Body of a hand valve that joins a vacuum chamber to a pump hose, to a dry-gas hose or to neither. 3,000 a year. Distances run outward from the port's face.

- Port: G1/4 thread, 6 to 28.5 mm deep. Before it the hole is 14.4 mm wide, with a gland at the mouth, 16.3 mm wide and 3 mm deep, for an O-ring 14 x 1.5. A lock nut 6 mm high bears on the face; its thread follows yours.
- Hoses: 8 mm bore, one forward and one rearward, level, on an axis at 29 mm. Passage at least 4 mm. Each may be pulled with 50 N in any direction.
- Rotor: HDPE, taper 1:5, 11.3 mm wide at 22.4 mm and 14 mm at 36 mm. Round its 11 mm neck, at 37.5 to 40.4 mm, lies an O-ring 11 x 2.
- Collar: thread 20 x 1.5, screwed 9 mm over the body's end at 48 mm. Its 14.2 mm spigot reaches in to 40.4 mm. It backs the rotor's spring, 26 N.
- The valve is screwed in 58 mm above the bench.
- 5 to 40 °C, sample vapour, neutral detergent.

A pulled hose decides the stem. 50 N at a barb's end acts up to 49 mm from the port, about 2,470 N mm. The stem under the lock nut is G3/8, which makes 2,470 / 290 = 8.5 MPa. Carried on at G1/4 it would see more than twice that, at thread roots, and a break there opens the chamber. The barb's root sees 50 x 19 / 53 = 18 MPa in a sideways pull, which is to be tested.

The body is moulded in PP: cheap, proof against detergent, and a good partner for HDPE. The tapered seat also frees its core.

The stud's neck is 14 mm, wider than the thread, so the O-ring slides on uncut. It seals radially, so the valve can be turned level before the nut is tightened. A 17 mm hexagon holds it meanwhile.

Three 9.5 mm crests stretch the 8 mm hose. The barbs end 40 mm from the axis and clear the bench as the valve turns. Their bores are just over 4.2 mm at the seat and widen outward for the core pins.

CAD program (FreeCAD, mm):

```python
"""Valve body."""

import math

import FreeCAD as App
import Part
from FreeCAD import Vector

FINE_DRAFT = 0.6
G14_D = 13.16
G38_D = 16.66
NECK_D = 14
NECK_L = 5
STUD_L = 26
STUD_BORE = 6.5
STEM_Z = 0.8
HEX_Z = 8
HEX_AF = 17
BARREL_Z = 12
BARREL_END = 48
BARREL_D = 20
BARB_Z, BARB_D, BARB_ROOT, BARB_BASE, BARB_FROM, BARB_PITCH, BARB_L, WAY_D = 29, 9.5, 8.4, 12, 21, 6, 40, 4.2  # for vacuum hose of 8 mm bore
SEAT_FLOOR, SEAT_FROM, SEAT_TO, SEAT_D, SEAT_TAPER, STEM_BORE, STEM_STEP = 16, 21, 37, 14.2, 0.2, 8.5, 2.5


def rise(length, angle):
    return length * math.tan(math.radians(angle))


def turned(points):
    """A solid of revolution about z from its half section (radius, z)."""
    section = [Vector(r, 0, z) for r, z in points]
    face = Part.Face(Part.makePolygon(section + section[:1]))
    return face.revolve(Vector(0, 0, 0), Vector(0, 0, 1), 360)


STUD = [(0, -STUD_L), (G14_D / 2 - 1, -STUD_L), (G14_D / 2, 1 - STUD_L), (G14_D / 2, -NECK_L), (NECK_D / 2 - rise(NECK_L, FINE_DRAFT), 1.2 - NECK_L)]


def seat_r(z):
    return (SEAT_D - SEAT_TAPER * (SEAT_TO - z)) / 2


def stud_bore(end):
    return turned([(0, -STUD_L), (STUD_BORE / 2, -STUD_L), (STUD_BORE / 2 - 0.3, end), (0, end)])


def valve_seat():
    """The bore of the stem, the tapered seat, and the room for the O-ring and the collar's spigot."""
    r = SEAT_D / 2
    return turned([(0, STEM_STEP), (STEM_BORE / 2 - 0.15, STEM_STEP), (STEM_BORE / 2, SEAT_FLOOR - 1), (seat_r(SEAT_FROM) - 0.05, SEAT_FLOOR), (seat_r(SEAT_FROM), SEAT_FROM),
                   (r + 0.05, SEAT_TO + 0.5), (r + 0.15, BARREL_END - 0.5), (r + 0.4, BARREL_END), (0, BARREL_END)])


BARBS = [App.Placement(Vector(0, 0, BARB_Z), App.Rotation(Vector(1, 0, 0), side * 90)) for side in (1, -1)]  # front, rear


def barb_bore():
    return turned([(0, 0), (WAY_D / 2, 0), (WAY_D / 2 + 0.35, BARB_L), (0, BARB_L)])


teeth = [point for z in (BARB_L - k * BARB_PITCH for k in (3, 2, 1)) for point in ((BARB_ROOT / 2, z), (BARB_D / 2, z), (BARB_D / 2, z + 0.6))]
valve = turned([*STUD, (NECK_D / 2, STEM_Z), (G38_D / 2, STEM_Z), (G38_D / 2, BARREL_Z), (BARREL_D / 2 - 1, BARREL_Z), (BARREL_D / 2, BARREL_Z + 1.5),
                (BARREL_D / 2, BARREL_END - 0.8), (BARREL_D / 2 - 0.8, BARREL_END), (0, BARREL_END)])

corner_r = HEX_AF / 2 / math.cos(math.radians(30))
corners = [Vector(corner_r * math.cos(math.radians(a)), corner_r * math.sin(math.radians(a)), HEX_Z) for a in range(30, 390, 60)]
hexagon = Part.Face(Part.makePolygon(corners + corners[:1])).extrude(Vector(0, 0, BARREL_Z - HEX_Z))
valve = valve.fuse(hexagon).removeSplitter()

barb = turned([(0, 0), (BARB_BASE / 2, 0), (BARB_BASE / 2, BARB_FROM - 1), (BARB_ROOT / 2, BARB_FROM), *teeth, (BARB_ROOT / 2 - 0.2, BARB_L), (0, BARB_L)])
valve = valve.multiFuse([barb.transformed(place.toMatrix()) for place in BARBS]).removeSplitter()

valve = valve.cut(valve_seat()).cut(stud_bore(STEM_STEP))
for place in BARBS:
    valve = valve.cut(barb_bore().transformed(place.toMatrix()))

result = valve.removeSplitter()
Part.show(result)
```
